- Job: the left wall of the cabinet under a tool grinder. It helps to carry the machine. 60 a year.
- Heights are from its lower edge, depths from the cabinet's front face.
- It stands on the floor pan's lip and carries the top pan's lip at 720 mm. Both pans are 660 mm deep.
- Front and back sheets, 1.5 mm thick and flush with the cabinet's faces, begin 30 mm in from its left face.
- A shelf meets the inside, its top at 288 mm.
- A speed control hangs outside on two M5 screws, 94 mm deep, 580.5 and 700.5 mm high. Its trimmers are set from inside the cabinet, through 6 x 10 mm openings in its back at depths of 75.5 and 109 mm, 701.5 mm high.
- A snap-in plug for a 22.2 mm hole sits 640 mm deep, 704 mm high.
- Load: at worst the whole 200 kg (estimated) on the top, 1,960 N.

This wall is a thin plate under an edge load, so buckling sets its thickness. In 1.5 mm sheet, 1,960 N gives 1,960 / ((660 + 2 x 30) x 1.5) = 1.8 MPa. A plate 660 wide with its edges held buckles at about 4 x 0.904 x 210,000 x (1.5 / 660)² = 3.9 MPa. With 1 mm sheet the stress would be 2.7 MPa and the limit 1.7, so that fails.

The upright edges are held by 30 mm returns, bent from the same sheet. They also make the cabinet's corners, and meet the front and back sheets edge to edge on the flat, where the seams are easy to weld and dress.

DC01 bends at an inside radius of one thickness and welds well. All holes are laser-cut before bending. The trimmers' slots match those in the speed control's back, so a screwdriver passes through both. The wall is painted with the welded cabinet.

The model, in FreeCAD:

```python
"""Left end.

x runs forward from the middle of the cabinet's depth, so the front face is at x = 330; y runs inward from the wall's
outer face, and z up from its lower edge. PLUG_Z and BOX_Z are heights above the cabinet's foot, WALL_Z below that edge.
"""

import FreeCAD as App
import Part
from FreeCAD import Vector

Y = Vector(0, 1, 0)
CAB_W, CAB_H = 660, 840
WALL_T = 1.5
LIP = 28
PLINTH_H = 64
RETURN = 30
WALL_Z = PLINTH_H + LIP
WALL_H = CAB_H - LIP - WALL_Z
PLUG_X = -310
PLUG_Z = 796
BOX_X = 236
BOX_Z = 732.5
TRIMMER_XS, TRIMMER_SLOT = (15, -18.5), (6, 59, 63)  # top and bottom speed; the width and ends of the slots through which they are set


def slot(width, start, end, way, depth):
    """A round-ended slot between two centres."""
    along = (end - start).normalize()
    tip = along * (width / 2)
    side = way.cross(along) * (width / 2)
    outline = [
        Part.LineSegment(start + side, end + side),
        Part.Arc(end + side, end + tip, end - side),
        Part.LineSegment(end - side, start - side),
        Part.Arc(start - side, start - tip, start + side),
    ]
    return Part.Face(Part.Wire([e.toShape() for e in outline])).extrude(way * depth)


def both(half, middle=0):
    return middle - half, middle + half


def rounded_block(width, depth, height, y, radius):
    """A block centred on x, its two upright edges at y rounded."""
    block = Part.makeBox(width, depth, height, Vector(-width / 2, y, 0))
    corners = [e for e in block.Edges
               if abs(e.CenterOfMass.y - y) < 1e-6 and abs(e.CenterOfMass.z - height / 2) < 1e-6]
    return block.makeFillet(radius, corners)


def u_section(width, leg, t, height):
    """Sheet bent to a U at an inside radius of one thickness."""
    outside = rounded_block(width, leg, height, 0, 2 * t)
    inside = rounded_block(width - 2 * t, leg, height, t, t)
    return outside.cut(inside)


CLEARANCE = {5: 5.5}


def trimmer_slots():
    """The board's trimmers are set from inside the cabinet, with the case shut."""
    width, *ends = TRIMMER_SLOT
    return [slot(width, *[Vector(BOX_X - x, -WALL_T, BOX_Z - WALL_Z + z) for z in ends], Y, 3 * WALL_T)
            for x in TRIMMER_XS]


end = u_section(CAB_W, RETURN, WALL_T, WALL_H)
plug = Part.makeCylinder(22.2 / 2, 3 * WALL_T, Vector(PLUG_X, -WALL_T, PLUG_Z - WALL_Z), Y)  # 7/8 in knock-out
box_screws = [Part.makeCylinder(CLEARANCE[5] / 2, 10, Vector(BOX_X, -WALL_T, z), Y)
              for z in both(60, BOX_Z - WALL_Z)]
for tool in [plug] + box_screws + trimmer_slots():
    end = end.cut(tool)

result = end
Part.show(result)
```
